A drone's landing leg is a 22 mm carbon tube that plugs into a metal socket and comes off by hand. This ring stays on the tube and lets a collar pull the leg tight. Heights are from the socket's mouth.

- The mouth is a flat ring from 22.8 to 27.6 mm in diameter. A slot 5.3 mm wide and 3.3 mm deep crosses it.
- The tube runs on through the mouth into the socket.
- The collar is bored 28 mm. Its inner lip, bored 25.5 mm, pulls upward from 6 mm below the mouth.
- A landing on one end of the skid twists the tube by up to 9 N m. The leg must not turn, and its skid must always go back at the same angle. The skid is alike at both ends and crosses the tube squarely at its middle, so half a turn makes no difference.
- Wet grass, mud, -20 to +50 °C.
- 20,000 a year.

Three jobs set the shape: grip the tube, stop it turning, and give the collar something to pull. One ring in glass-filled nylon does all three, and moulds in a two-plate tool.

It is bonded to the tube over 13 mm below the mouth. At 9 N m the glue sees 9,000 / (2π × 11² × 13) = 0.9 MPa. The bore tapers from 22.4 to 22.1 mm, so it draws from the mould and still centres the tube.

A shoulder 27.4 mm in diameter and 6 mm high passes inside the collar and rests on its lip. Below it a thinner neck passes through the lip.

On top stand two keys, 5 mm wide and 3 mm high, in line across the tube. They enter the 5.3 mm slot without reaching its floor, so the shoulder seats on the mouth. They also go in half a turn round, which leaves the skid at the same angle. If they alone carried the twist into the socket, each would take about 360 N, or 55 MPa on its flank.

CAD program (build123d, mm):

```python
"""Leg ferrule. Bonded to the strut; the collar draws it against the socket's mouth."""

from math import cos, radians, sin, tan
from build123d import *

UP = (0, 0, 1)
DOWN = (0, 0, -1)
AFT = (0, 1, 0)
PORT = (1, 0, 0)
CUT = Mode.SUBTRACT
SIDES = (1, -1)
TUBE_D = 22
FERRULE_D = 27.4
FERRULE_H = 6
FERRULE_L = 13


def on(at, way=UP):
    """The plane at a point, facing a way."""
    across = Vector(AFT) if abs(Vector(way).X) > 1e-6 and abs(Vector(way).Y) < 1e-6 else Vector(PORT)
    return Plane(at, across, way)


def corners(x, y, at=(0, 0)):
    return [(at[0] + i * x, at[1] + j * y) for i, j in ((1, -1), (1, 1), (-1, 1), (-1, -1))]


def drawn_in(points, inset):
    spots = [Vector(*p) for p in points]
    normals = [Vector(UP).cross(b - a).normalized() for a, b in zip(spots, spots[1:] + spots[:1])]
    return [p + (m + n) * (inset / (1 + m.dot(n))) for p, m, n in zip(spots, normals[-1:] + normals, normals)]


def outline(points, r=0, inset=0):
    """Sketch of an anticlockwise polygon with round corners, drawn in by inset."""
    with BuildSketch() as sketch:
        Polygon(*drawn_in(points, inset), align=None)
        if r > inset and r:
            fillet(sketch.vertices(), r - inset)
    return sketch.sketch


def tub(points, r, rows, wall=0, at=Plane.XY, way=1, blend=0):
    """A rounded outline that rises through rows of (height, draft). With a wall: the room inside it. blend rounds the top edge of each row."""
    z, inset = 0, wall
    with BuildPart() as body:
        for (height, draft), (_, after) in zip(rows, [*rows[1:], (0, 90)]):
            top = height - wall * (tan(radians(after - draft) / 2) * cos(radians(draft)) + sin(radians(draft)))
            layer = extrude(Pos(0, 0, z) * outline(points, r, inset), top - z, UP, mode=Mode.PRIVATE).solid()
            add(layer.draft(layer.faces().sort_by(Axis.Z)[1:-1], Plane.XY.offset(z), draft) if draft else layer)
            z, inset = top, inset + (top - z) * tan(radians(draft))
        if blend:
            fillet([edge for ring in body.edges().filter_by(Plane.XY).group_by(Axis.Z)[1:] for edge in ring], blend)
    return at * (body.part if way > 0 else body.part.mirror(Plane.XY))


def peg(at, d, h, way=UP, draft=0):
    """A cylinder from a point along a way; draft narrows it, a negative one widens it."""
    tip = d / 2 - h * tan(radians(draft))
    plane = Plane(at, z_dir=way)
    return Solid.make_cone(d / 2, tip, h, plane) if draft else Solid.make_cylinder(d / 2, h, plane)


def block(at, w, l, h, way=UP, r=0, draft=0, blend=0):
    """A block from the middle of its base along a way; draft as for a peg."""
    if draft >= 0:
        return tub(corners(w / 2, l / 2), r, [(h, draft)], at=on(at, way), blend=blend)
    more = h * tan(radians(-draft))
    return tub(corners(w / 2 + more, l / 2 + more), r and r + more, [(h, -draft)], at=on(at, way).offset(h), way=-1)


def hole(spots, d, h, way=DOWN, draft=0):
    add([peg(at, d, h, way, draft) for at in spots], mode=CUT)


def pocket(spots, w, l, h, way=DOWN, r=0, draft=0, blend=0):
    add([block(at, w, l, h, way, r, draft, blend) for at in spots], mode=CUT)


def spun(profile, at=Plane.XY, mode=Mode.ADD):
    """Revolves a profile of (diameter, height) about the plane's normal."""
    with BuildPart() as body:
        with BuildSketch(Plane.XZ):
            Polygon(*[(d / 2, z) for d, z in profile], align=None)
        revolve(axis=Axis.Z)
    add(at * body.part, mode=mode)


with BuildPart() as ferrule:
    spun([(0, 3), (FERRULE_D - 0.2, 3), (FERRULE_D, 0), (FERRULE_D - 0.2, -FERRULE_H), (25, -FERRULE_H), (24.6, -FERRULE_L), (0, -FERRULE_L)])
    pocket([(0, side * 12.5, 0) for side in SIDES], 40, 20, 3, UP)
    hole([(0, 0, 3)], TUBE_D + 0.38, FERRULE_L + 3, DOWN, 0.55)

result = ferrule.part
```
